- Keeps water out where three motor leads enter the case of a drone's speed controller.
- The case drops over the leads from above. Its 2 mm end wall has a notch, open at the bottom: 47 mm wide at the rim, 45 mm at the top, 16 mm high, top corners of radius 2.
- Datum: middle of the notch at the rim. Below the rim lies a flat gasket on the controller's base.
- Leads: each ends in a plug with a round, insulated tail of 10 mm diameter, centres 7.6 mm above the rim, at -14, 0 and +14 mm across. The tails pass straight out through the wall.
- The leads tug and shake in flight, and must not drag the seal out of the case.
- Up to 96 A in hover, so the plugs run warm. Rain, farm chemicals and hosing.
- It must come out whole when the case is opened.
- 20,000 a year.

Everything around this opening is rigid, so the seal has to make up the fit by being too big. I mould it in EPDM, which stands weather, water and warmth.

The body follows the notch but is 1 mm larger all round, and 4 mm thick where the wall is only 2. When the case comes down, the notch squeezes it from the top and sides against the gasket below. The same squeeze closes the three holes on the plugs. That lets me make the holes 10 mm, the size of the plugs, and the leads slide in easily before the case is fitted.

On the inside a flange 1.5 mm thick reaches 1.5 mm past the notch at top and sides. It bears on the wall's inner face, so a tug on the leads cannot pull the seal out. Between neighbouring plugs 4 mm of rubber remains. Two degrees of draft help it out of the mould.

The part in FreeCAD (millimetres):

```python
"""Phase seal."""

import math

import FreeCAD as App
import Part
from FreeCAD import Vector

SQUEEZE = 0.2
SEAL_PROUD = 1  # of a lead seal over its notch, all round
ESC_DECK = 31
ESC_PAD = 1
ESC_PHASE_PITCH = 14
ESC_BOARD_THICK = 2
ESC_GASKET, BULLET = 0.5, (16, 10)  # the socket of an 8 mm bullet plug
PHASES = {"U": 1, "W": 0, "V": -1}  # their order across the arm


def tan(angle):
    return math.tan(math.radians(angle))


def mirror_x(half):
    return [*half, *((-p[0], *p[1:]) for p in reversed(half) if p[0])]


def inset(corners, by):
    """The same outline with every side moved inward."""
    points = [Vector(p[0], p[1], 0) for p in corners]
    moved = []
    for k, corner in enumerate(corners):
        a = (points[k] - points[k - 1]).normalize()
        b = (points[(k + 1) % len(points)] - points[k]).normalize()
        p = points[k] + Vector(-a.y - b.y, a.x + b.x, 0) * (by / (1 + a.dot(b)))
        r = corner[2] if len(corner) > 2 else 0
        moved.append((p.x, p.y, max(r - by, 0.3) if r else 0))
    return moved


def outline(corners, z):
    """A wire of straight sides and rounded corners."""
    points = [Vector(p[0], p[1], z) for p in corners]
    ends = []  # where each corner starts and ends, and its arc
    for k, corner in enumerate(corners):
        p = points[k]
        r = corner[2] if len(corner) > 2 else 0
        if not r:
            ends.append((p, p, None))
            continue
        a = (points[k - 1] - p).normalize()
        b = (points[(k + 1) % len(points)] - p).normalize()
        half = a.getAngle(b) / 2
        start, end = p + a * (r / math.tan(half)), p + b * (r / math.tan(half))
        middle = p + (a + b).normalize() * (r / math.sin(half) - r)
        ends.append((start, end, Part.Arc(start, middle, end).toShape()))
    edges = []
    for k, (start, end, arc) in enumerate(ends):
        if arc:
            edges.append(arc)
        edges.append(Part.LineSegment(end, ends[(k + 1) % len(ends)][0]).toShape())
    return Part.Wire(edges)


def pad(corners, start, end, draft):
    """A solid between two heights; it narrows toward the end."""
    narrow = inset(corners, abs(end - start) * tan(draft))
    return Part.makeLoft([outline(corners, start), outline(narrow, end)], True, True)


def seal_notch(sizes, floor=0, below=0):
    """A notch for a seal in a case's rim: half its width at the rim and at the top, and its height."""
    foot, head, high = sizes
    return mirror_x([(foot, floor - below), (head, floor + high, 2)])


def wall_seal(sizes, holes):
    """It fills such a notch and grips the leads (x, height, diameter). z = 0 is the wall's inner face, behind which its flange lies."""
    foot, head, high = sizes
    plug = pad(inset(seal_notch(sizes), -SEAL_PROUD), 0, 4, 2)
    flange = pad(seal_notch((foot + 1.5, head + 1.5, high + 1.5), below=SEAL_PROUD), 0, -1.5, 2)
    seal = plug.fuse(flange).removeSplitter()
    for x, y, d in holes:
        seal = seal.cut(Part.makeCylinder(d / 2, 5.5, Vector(x, y, -1.5)))
    return seal


ESC_LIFT = ESC_GASKET * (1 - SQUEEZE)
ESC_BOARD_Z = ESC_DECK + ESC_PAD
TAIL_MOUTH, PHASE_Z = (23.5, 22.5, 16), ESC_BOARD_Z + ESC_BOARD_THICK + BULLET[1] / 2


def make_phase_seal():
    return wall_seal(TAIL_MOUTH, [(side * ESC_PHASE_PITCH, PHASE_Z - ESC_DECK - ESC_LIFT, BULLET[1]) for side in PHASES.values()])


result = make_phase_seal()
Part.show(result)
```
